- Purpose: hold two horizontal decks of a walking robot apart, and stop the box around them from racking.
- Datum: centre of the space between decks and walls; y across, z up.
- Decks: facing surfaces at z = ±13.75, 3 mm thick, each with a mortise 30.3 × 3.3 mm centred on y = 0.
- Side walls: inner faces at y = ±46.5, 3 mm thick, each with an upright slot 9.8 × 3.3 mm centred on z = 0.
- M3 nuts sit in the decks' edges in this same plane, 3.5 to 6 mm from each wall, and stand up to 1.7 mm proud of the deck surfaces.
- Load: standing on one leg, the lower deck is pushed up with 5.4 N, 28 mm off centre (0.15 N·m).
- Needed: 40 a year.

I make it a plain upright web of 3 mm birch plywood, laser-cut, because the mortises and slots around it all suit a 3 mm sheet. The web is 93 × 27.5 mm and fills the space, so its edges bear on both decks and both walls.

A 30 mm tenon at top and bottom goes through each deck, and a 9.5 mm tab goes through each wall. These hold the corners square without screws of their own; the decks and walls trap the piece.

The nuts in the deck edges would foul square corners. A relief 12 mm long and 2.5 mm deep at each corner clears them by 0.8 mm. The web is still 22.5 mm high there. Even if one member took the whole 0.15 N·m, the stress would be 150 / (3 × 22.5² / 6) = 0.6 MPa.

All tabs have 0.8 mm chamfers, since several must enter at once.

The part in OpenSCAD (millimetres):

```openscad
// Cross member, drawn flat: x is the brief's y (across), y is its z (up), and the sheet lies from z = 0 to 3.

$fn = 96;

PLY = 3;                    // body
LEAD_IN = 0.8;              // chamfer on the corners of every tab
DECK_RISE = 30.5;
WALL_PITCH = 96;
INSIDE = WALL_PITCH - PLY;
CROSS_TAB = 9.5;            // two cross members stand between the decks
CROSS_TENON = 30;           // into the decks
CROSS_RELIEF = [12, 2.5];   // room for their nuts

height = DECK_RISE - PLY;

// A strip that ends in tabs, with a lead-in at each corner.
module tab_strip(width, height) {
    hull() {
        square([width - 2 * LEAD_IN, height], center = true);
        square([width, height - 2 * LEAD_IN], center = true);
    }
}

module member() {
    linear_extrude(PLY) {
        difference() {
            square([INSIDE, height], center = true);
            // centred on the corners, so a quarter of each cuts the sheet
            for (x = [-1, 1], y = [-1, 1])
                translate([x * INSIDE / 2, y * height / 2])
                    square(2 * CROSS_RELIEF, center = true);
        }
        tab_strip(INSIDE + 2 * PLY, CROSS_TAB);
        tab_strip(CROSS_TENON, height + 2 * PLY);
    }
}

member();
```
